- The visible arm on the left side of a police patrol robot. It does not move. It houses a side camera, a lamp and a flashing beacon, and keeps rain off them.
- Datum: the camera's axis at the outer face; y up along the arm, z outwards.
- Body behind: a curved shell, about 80 mm below the face at the shoulder. The two must not rub.
- Camera funnel: its 75.2 mm rim comes through the face on the axis.
- Lamp: 160 × 22 mm bar let into the face, centred on y = −190, along the arm. It hangs from a light guide that is glued on the face and covers the opening.
- Beacon: module for a 28 mm hole, on top of the shoulder, 50 mm below the face. The arm is swept, so that is 29° from +y towards +x. A 56 × 38 mm lens, the epaulette, is glued over it.
- Fixing points for 3.5 mm screws: face (−36, −86); shoulder flank, 50° from +y towards −x and 28 mm deep; rear (+x) flank, 300 mm down from the end of the shoulder's arc (y = −308) and 48 mm deep.
- A person may lean on it with 150 N.
- Sun, rain, 0 to 40 °C. 60 a year.

Large, hollow, open at the back and needed 60 times a year: that is a thermoformed part. ASA stands up to sun, and a 3 mm wall with a closed rim all round is strong enough to lean on, but between three screws it is not stiff enough to keep off the body by itself.

The outline follows the contents. A 77 mm radius at the shoulder leaves a broad border round the camera, and it tapers over 325 mm to 38 mm at the tip, where there is only the end of the lamp's field. The flanks have 5° of draft so the shell leaves its tool. The outer edge is rounded to 22 mm, so the sheet does not thin at a sharp corner and nobody is hurt by one.

The open side is trimmed along the body's curve with a 1.5 mm gap, so the two don't rub while nobody leans on the arm. Under a lean the gap alone is not enough: near the tip only the rear flank is held, and 150 N on the front edge, 70 mm from that screw, twists the open shell with 10.5 N m. About 220 mm of 3 mm sheet round the section gives 220 × 3³ / 3 = 1980 mm⁴, or 1.5 N m² at a shear modulus of 750 MPa; over the 200 mm to the shoulder's screws that would be 1.4 rad, so the 1.5 mm would be used up long before the full load. The front edge therefore comes to rest on rubber: the body's designer is asked to glue a strip of solid EPDM, 10 × 1 mm and about 320 mm long, on the body under the straight front edge, cut through where the body's seam crosses it. Until it is there, a full lean still presses the arm onto the body. Even on 50 mm of the 3 mm edge, 150 N presses it with only 1 MPa. The other 0.5 mm of the gap is for the strip's glue, the paint and the shell's scatter. The strip ends where the tip's arc begins, so rain that gets behind the arm drains there.

Openings are cut after forming: 76 mm for the funnel, 162 × 24 mm for the lamp, 28 mm for the beacon and three 4 mm screw holes. Each leaves a little play, as a formed shell varies.

The part in CadQuery (millimetres):

```python
"""Left arm."""

import math
import cadquery as cq

WALL, BOND, FILM = 3, 0.2, 0.06  # formed wall; glue line; paint
LED_BAR = (160, 22, 8)
TORSO_SECTION = (2.7, 0, 0.045)  # fullness, widest line, and the draft with which both halves lean in from it
TORSO = tuple((*row, *TORSO_SECTION) for row in ((-20, 258, -309, 350), (0, 252, -303, 344), (95, 222, -276, 313), (195, 202, -257, 282), (345, 183, -238, 231), (490, 170, -224, 182), (510, 168, -222, 175)))
ARM_X, ARM_AT, ARM_SWEEP, ARM_L = 258, (-5, 395), 29, 325  # outer face; shoulder (y, z) in the torso
ARM_R, ARM_TIP_R, ARM_DRAFT, ARM_EDGE, ARM_DEPTH = 77, 38, 5, 22, 110
ARM_EYE_D = 76
ARM_SCREW_ANGLE, ARM_SCREW_DEPTH, ARM_SCREW_AT = 50, 28, (36, 86)
ARM_POST_AT = (300, 48)  # down the arm's rear flank, and under its face
EPAULETTE_DEPTH = 50
BEACON_D = 28
ARM_LED = (0, -190)
ARM_GAP = 1.5  # to the body, which needs a rubber strip, 1 thick, under the front edge


def blend(rows):
    """A function from 0..1 to a row, on curves that pass through the given rows without overshoot; and the length of those curves."""
    steps = [math.hypot(b[0] - a[0], max(abs(v - u) for u, v in zip(a[1:4], b[1:4]))) for a, b in zip(rows, rows[1:])]
    rates = [[(v - u) / h for u, v in zip(a, b)] for a, b, h in zip(rows, rows[1:], steps)]
    slopes = [rates[0], *([2 * p * q / (p + q) if p * q > 0 else 0 for p, q in zip(a, b)] for a, b in zip(rates, rates[1:])), rates[-1]]
    run = [sum(steps[:i]) for i in range(len(steps) + 1)]

    def row(share):
        k = min(max(sum(r <= share * run[-1] for r in run) - 1, 0), len(steps) - 1)
        t, h = (share * run[-1] - run[k]) / steps[k], steps[k]
        return [(1 + 2 * t) * (1 - t) ** 2 * a + t * (1 - t) ** 2 * h * p + t * t * (3 - 2 * t) * b + t * t * (t - 1) * h * q
                for a, b, p, q in zip(rows[k], rows[k + 1], slopes[k], slopes[k + 1])]
    return row, run[-1]


def on_row(row, angle):
    """The point of a row's outline at an angle from +y."""
    z, half, y0, y1, n, mid, *lean = row
    c, s = math.cos(angle), math.sin(angle)
    r = (abs(c) ** n + abs(s) ** n) ** (-1 / n)
    y = (y1 - mid if c > 0 else mid - y0) * r * c
    return cq.Vector((half - sum(lean) * abs(y)) * r * s, mid + y, z)


def skin(rows, inset=0):
    """The solid lofted through the rows, with its surface moved in by inset."""
    row, length = blend(rows)
    count, round_it, step, wires = max(round(length / 16), 14), 40, 0.001, []
    for i in range(count + 1):
        below, here, above = (row(i / count + k * step) for k in (-1, 0, 1))
        points = []
        for angle in (2 * math.pi * j / round_it for j in range(round_it)):
            inward = (on_row(here, angle + step) - on_row(here, angle - step)).cross(on_row(above, angle) - on_row(below, angle))
            points.append(on_row(here, angle) + inward.normalized() * inset)
        if i in (0, count):
            level = round(sum(p.z for p in points) / round_it, 1)
            points = [cq.Vector(p.x, p.y, level) for p in points]
        wires.append(cq.Wire.assembleEdges([cq.Edge.makeSpline(points, periodic=True, parameters=list(range(round_it + 1)))]))
    return cq.Solid.makeLoft(wires)


def teardrop(plane, a, b):
    """The outline round two circles on the -y axis, each (distance, radius)."""
    (s0, r0), (s1, r1) = a, b
    lean = math.asin((r0 - r1) / (s1 - s0))
    c, s = math.cos(lean), math.sin(lean)
    return (
        plane.moveTo(r0 * c, -s0 - r0 * s)
        .threePointArc((0, r0 - s0), (-r0 * c, -s0 - r0 * s))
        .lineTo(-r1 * c, -s1 - r1 * s)
        .threePointArc((0, -s1 - r1), (r1 * c, -s1 - r1 * s))
        .close()
    )


def hole(seat, d, depth):
    """The tool for a hole that starts 1 above the seat."""
    return seat.workplane(offset=1).circle(d / 2).extrude(-depth)


def arm_frame():
    """In the torso: the origin on the arm's outer face at the shoulder, z outwards, -y down the arm."""
    shoulder = cq.Plane(origin=(ARM_X, *ARM_AT), xDir=(0, 1, 0), normal=(1, 0, 0))
    return cq.Location(shoulder) * cq.Location((0, 0, 0), (0, 0, 1), ARM_SWEEP)


def arm_body(inset=0):
    grow = ARM_DEPTH * math.tan(math.radians(ARM_DRAFT)) - inset
    return (
        teardrop(cq.Workplane("XY", origin=(0, 0, -ARM_DEPTH)), (0, ARM_R + grow), (ARM_L, ARM_TIP_R + grow))
        .extrude(ARM_DEPTH - inset, taper=ARM_DRAFT)
        .faces(">Z").edges().fillet(ARM_EDGE - inset)
    )


def on_shoulder(angle, depth):
    """The plane on the arm's flank round the shoulder, at an angle from its +y and a depth under its outer face."""
    lean = math.radians(ARM_DRAFT)
    out = cq.Vector(-math.sin(math.radians(angle)), math.cos(math.radians(angle)), 0)
    return cq.Workplane(cq.Plane(
        origin=out * (ARM_R + depth * math.tan(lean)) - cq.Vector(0, 0, depth),
        xDir=cq.Vector(0, 0, 1).cross(out),
        normal=out * math.cos(lean) + cq.Vector(0, 0, math.sin(lean)),
    ))


def arm_screws():
    """On the shoulder, on the face, and near the tip."""
    rear = on_shoulder(-(90 + math.degrees(math.asin((ARM_R - ARM_TIP_R) / ARM_L))), ARM_POST_AT[1])
    return [
        on_shoulder(ARM_SCREW_ANGLE, ARM_SCREW_DEPTH).workplane(offset=2 * FILM),
        cq.Workplane("XY", origin=(-ARM_SCREW_AT[0], -ARM_SCREW_AT[1], FILM)),
        rear.center(-ARM_POST_AT[0], 0).workplane(offset=BOND + FILM),
    ]


def arm_window():
    """Behind the light guide, for its lamp."""
    return cq.Workplane("XY", origin=(*ARM_LED, 1)).slot2D(LED_BAR[0] + 2, LED_BAR[1] + 2, 90).extrude(-WALL - 2)


result = (
    arm_body()
    .cut(arm_body(WALL))
    .cut(cq.Workplane(obj=skin(TORSO, -ARM_GAP).moved(arm_frame().inverse)))
    .cut(hole(cq.Workplane("XY"), ARM_EYE_D, WALL + 2))
    .cut(arm_window())
    .cut(hole(on_shoulder(-ARM_SWEEP, EPAULETTE_DEPTH), BEACON_D, WALL + 4))
)
for seat in arm_screws():
    result = result.cut(hole(seat, 4, WALL + 2))
```
